- Closes the underside of a round bench stand that holds pipettes, and carries its six feet.
- The stand is 330 mm tall and easily pushed over, so this part should add at least 200 g low down. The whole stand may weigh 1.0 kg, and the rest takes about 0.63 kg.
- Opening to fill: radius 78.9 mm about the stand's axis, widened to radius 82.4 over the front 88 mm.
- It lies against four bosses at x ±62, y ±28 mm from the axis, which take 2.9 mm thread-forming screws from below. The boss ends are 2.5 mm inside the opening's rim.
- Feet: self-adhesive, 12 mm across and 3 mm high. Screw heads are 2.4 mm high.
- Load: 16 N standing weight.
- Spills and 70% ethanol may reach it.
- It comes off whenever the lamp is changed.
- Quantity: 3,000 a year.

Weight in a thin space calls for steel. At 1.5 mm, the area of about 19,600 mm² gives 19,600 × 1.5 × 0.00785 = 230 g. That passes the 200 g asked for, and 3 mm would take the stand over 1.0 kg.

I choose galvanised DX51D, since the zinc protects the faces from spills without a separate coating. The outline is laser cut and deburred, so it needs no press tool and leaves no sharp edge for the person who changes the lamp.

The disc has a radius of 78.5 mm, with a nose of radius 82 mm, 82 mm wide, at the front. That leaves about 0.4 mm to the opening all round the arcs, so the plate drops in without forcing.

Four 3.4 mm holes give the screws room to find their bosses. The plate stays flat: the 3 mm feet keep the 2.4 mm screw heads 0.6 mm off the bench.

The part in build123d (millimetres):

```python
"""Bottom plate."""

from build123d import *

wall = 2.4
clear_d = 3.2
base_r = 81.5
panel_r = 85
plate_t = 1.5
plate_gap = 0.4
plate_screws = [(x, y) for x in (-62, 62) for y in (-28, 28)]

with BuildPart() as plate:
    with BuildSketch():
        Circle(base_r - wall - plate_gap - 0.2)
        with BuildSketch(mode=Mode.PRIVATE) as nose:
            Circle(panel_r - wall - plate_gap - 0.2)
            Rectangle(82, 90, align=(Align.CENTER, Align.MAX), mode=Mode.INTERSECT)
        add(nose.sketch)
        fillet(vertices().filter_by_position(Axis.Y, -80, -60), 1)
        with Locations(plate_screws):
            Circle(clear_d / 2 + 0.1, mode=Mode.SUBTRACT)
    extrude(amount=plate_t)

result = plate.part
```
